Three cables reach a lifting frame on a rover and lie side by side on its roof plate. They must be held there so that the frame's 195 mm travel doesn't tug at the circuit board beyond.

Positions across the roof, from the frame's centre line:

- One 9 mm cable at 37 mm; two 4 mm cables at 20 and 27 mm.
- The roof is 3 mm aluminium, with 3.3 mm holes at 12 and 47 mm, reached from below.
- A motor stands up to 7 mm on the other side of the centre line. A turning shaft crosses 43 mm above the roof.
- The hanging loop weighs about 0.2 kg, so a 3 g jolt pulls with 6 N.
- The cables are laid in with their plugs already on.
- One is needed a year.

Since the plugs are already on, the cables can't be threaded through holes. The saddle is a block with three grooves open underneath; it is set down over the cables and drawn to the roof.

Each groove is as wide as its cable but 0.6 mm lower: 8.4 mm for the thick one and 3.4 mm for the thin ones. The screws squeeze each jacket by that much, which should hold 6 N without cutting in; a pull test will show.

The block is 43 mm long, 12 mm wide and 12 mm high, with 3.6 mm of material over the largest groove and at least 3 mm between grooves. Two 2.3 mm holes, 9 mm deep, take 2.9 mm tapping screws from below, so it needs no nuts.

For a single piece with grooves of two sizes, sintered PA12 needs no tooling, and it is tough enough for the screws.

The part in CadQuery (millimetres):

```python
"""Cable saddle. Nips the umbilical's three cables to the roof"""

import cadquery as cq

PILOT = {2.9: 2.3, 4.2: 3.3}
UMBILICAL = {"power": (9, 37), "bus in": (4, 27), "serial": (4, 20)}  # diameter, and x of its lane on the roof
SADDLE_W = 12
SADDLE_H = 12
SADDLE_SCREW_X = (12, 47)
SADDLE_NIP = 0.6

left, right = SADDLE_SCREW_X[0] - 4, SADDLE_SCREW_X[1] + 4
saddle = (
    cq.Workplane("XY", origin=((left + right) / 2, 0, 0))
    .box(right - left, SADDLE_W, SADDLE_H, centered=(True, True, False))
    .edges("|Y and >Z")
    .fillet(2)
)
for d, x in UMBILICAL.values():
    saddle = saddle.cut(
        cq.Workplane("XZ", origin=(x, 0, 0))
        .slot2D(2 * (d - SADDLE_NIP), d, 90)
        .extrude(SADDLE_W, both=True)
    )
saddle = saddle.cut(
    cq.Workplane("XY")
    .pushPoints([(x, 0) for x in SADDLE_SCREW_X])
    .circle(PILOT[2.9] / 2)
    .extrude(9)
)

result = saddle
```
